Two neighbouring heating coils in a furnace have to be joined in series at one end. Sizes in mm from the tube's axis, with x along it, y sideways and z up.
- The coils run along x, centred on y 25.5, z −44.2 and on y 42.8, z −27.8. They end at x 110.
- Each is wound from 1.2 FeCrAl wire with a bore of 10 and a pitch of 2.5, and is to be welded to the link.
- A 6 mm ceramic rod runs through each coil, 2 above or below its axis.
- The link may cross over only in a pocket from x 125 to 131, between radii 42 and 56.
- It carries 6.8 A in surroundings of up to 1200 °C, and should run cooler than the coils.
- 1,200 pieces a year.

FeCrAl wire again, because it welds to the coils and stands the same heat. At 2 mm diameter, against the coil's 1.2, the heat per unit of surface falls to (1.2/2)³, about a fifth.

The shape is a staple bent from one piece. Its legs lie inside the coils, 4 mm sideways from each axis, on the sides that face each other. There a leg touches the coil's bore for welding and passes the ceramic rod with 0.5 mm to spare. That sets the legs 18.8 mm apart.

Each leg is 26 mm long. It reaches from the crossbar at x = 128, the middle of the pocket, to 8 mm inside the coil, which gives about three turns to weld to. The bends have a 4 mm centre-line radius, twice the wire's diameter, gentle enough for this stiff alloy.

CAD program (build123d, mm):

```python
"""Short link.

Drawn with the middle of its crossbar on the origin, the crossbar along y and the legs towards -x.
In the furnace that middle lies at x 128, y 34.1, z -36.0 from the tube's axis, and the link is turned 60.5 degrees about x, from y towards z.
"""

import math
from build123d import *

def polar(radius, angle):
    return radius * math.cos(math.radians(angle)), radius * math.sin(math.radians(angle))


BLOCK_L = 250
ROW_ANGLES = (-57, -30, 30, 57)
ROW_R = 51
COIL_WIRE, COIL_D, COIL_PITCH, COIL_TURNS = 1.2, 11.2, 2.5, 88  # eight in series: 24.8 m, 32.2 ohm, 1500 W cold and 1450 W hot at 220 V
COIL_L, COIL_BORE = COIL_PITCH * COIL_TURNS, COIL_D - COIL_WIRE
ROD_D, ROD_BEND, ROD_LAP = 2, 4, 8  # links and leads, lapped inside the coils' ends, beside the alumina rods
ROD_OFF = (COIL_BORE - ROD_D) / 2
ROD_X = BLOCK_L / 2 + 3
ROD_LEG = ROD_X - COIL_L / 2 + ROD_LAP
INNER_ROW, OUTER_ROW = [Vector(0, *polar(ROW_R, angle - 90)) for angle in ROW_ANGLES[2:]]
INNER_LAP, OUTER_LAP = INNER_ROW + (0, ROD_OFF, 0), OUTER_ROW - (0, ROD_OFF, 0)
SHORT_SPAN = (OUTER_LAP - INNER_LAP).length


def bent_rod(d, radius, *points):
    with BuildPart() as part:
        with BuildLine():
            FilletPolyline(*points, radius=radius)
        with BuildSketch(Plane(points[0], z_dir=Vector(points[1]) - Vector(points[0]))):
            Circle(d / 2)
        sweep()
    return part.part


span = SHORT_SPAN

half = span / 2

result = bent_rod(ROD_D, ROD_BEND, (-ROD_LEG, -half, 0), (0, -half, 0), (0, half, 0), (-ROD_LEG, half, 0))
```
